Needed, 400 times a year: the part that clamps a rolling diaphragm into the tail of an oil-filled thruster pod and stops its piston before it meets the wiring. Heights count from the diaphragm's seat toward the oil. The bead is 44.5 mm outside, 1.4 mm wide and 1.5 mm high, and lies in a 45 mm recess with a ledge round it at 1.2 mm; above the ledge the cap has an M48 x 1 thread from 2.7 to 8.5 mm. The diaphragm's sheet is 0.5 mm thick and rolls in a 38 mm cylinder, and its middle rises to 6.5 mm at the end of the stroke, pressed by 13 N. Wires hang down to 10 mm. Mineral oil must flow through freely, and a face pin spanner with 4 mm pins 27 mm apart turns it to 6 N m. Meanwhile suction from the sea's side holds piston and diaphragm down against the spring, clear of the pins.

The bead must be squeezed by a fixed amount, not by feel. I let the retainer run down onto the metal ledge at 1.2 mm, so the 1.5 mm bead always loses 0.3 mm, or 20 %. A 40 mm lip reaches on to the sheet at 0.5 mm, inside the bead and clear of it.

Acetal bears the oil, doesn't scratch the rubber and turns easily in a steel thread. It is turned from bar, with lip, pressing face, thread and hollow in one chucking so that the face is square.

The hollow is 37 mm wide, the cylinder less the sheet on both sides, and ends at 6.5 mm in a 2 mm web. The piston stops there, and the top lies flush at 8.5 mm, under the wires. Two 4.2 mm holes through the web take the spanner and pass the oil. The web is meant for the spring's 13 N; it is no barrier against full depth if the pod loses its oil.

The model, in FreeCAD:

```python
"""Diaphragm retainer. z points toward the oil; the diaphragm's seat, from which the brief counts heights, lies at z = -112."""

import FreeCAD as App
import Part
from FreeCAD import Vector

CAP_FLOOR_Z = -103.5
EDGE = 0.3  # broken edges
CAP_SPANNER_D, CAP_SPANNER_R = 4.2, 13.5  # for a face pin spanner with 4 mm pins; the holes also pass the oil
CYLINDER_D = 38
STROKE = 12
DIAPHRAGM_Z = -112
DIAPHRAGM_T = 0.5
BEAD_SEAT_DEPTH = 1.2
BEAD_LIP_D = 40
DIAPHRAGM_M = 48


def section(profile):
    """The half section of a round piece, to revolve about z."""
    points = [Vector(d / 2, 0, z) for d, z in profile]
    return Part.Face(Part.makePolygon(points + points[:1]))


LEDGE_Z = DIAPHRAGM_Z + BEAD_SEAT_DEPTH
LIP_Z, EMPTY_Z = DIAPHRAGM_Z + DIAPHRAGM_T, DIAPHRAGM_Z + DIAPHRAGM_T + STROKE / 2  # the retainer's web stops the piston short of the leads
DIAPHRAGM_RETAINER_OUTSIDE = [(BEAD_LIP_D, LIP_Z), (BEAD_LIP_D, LEDGE_Z), (DIAPHRAGM_M - 1.4, LEDGE_Z), (DIAPHRAGM_M, LEDGE_Z + 0.7), (DIAPHRAGM_M, CAP_FLOOR_Z - 0.7), (DIAPHRAGM_M - 1.4, CAP_FLOOR_Z)]
DIAPHRAGM_RETAINER_INSIDE = [(CYLINDER_D - 2 * DIAPHRAGM_T, LIP_Z), (CYLINDER_D - 2 * DIAPHRAGM_T, EMPTY_Z)]
SPANNER_PINS = [(CAP_SPANNER_R, 0), (-CAP_SPANNER_R, 0)]

profile = section([*DIAPHRAGM_RETAINER_OUTSIDE, (0, CAP_FLOOR_Z), (0, EMPTY_Z), *DIAPHRAGM_RETAINER_INSIDE[::-1]])
retainer = profile.revolve(Vector(0, 0, 0), Vector(0, 0, 1), 360)

lip_edges = [
    e for e in retainer.Edges
    if isinstance(e.Curve, Part.Circle)
    and abs(e.Curve.Radius - BEAD_LIP_D / 2) < 1e-4
    and abs(e.Curve.Center.z - LIP_Z) < 1e-4
]
retainer = retainer.makeFillet(EDGE, lip_edges)

for x, y in SPANNER_PINS:
    hole = Part.makeCylinder(CAP_SPANNER_D / 2, CAP_FLOOR_Z - LIP_Z + 1, Vector(x, y, LIP_Z))
    retainer = retainer.cut(hole)

result = retainer
Part.show(result)
```
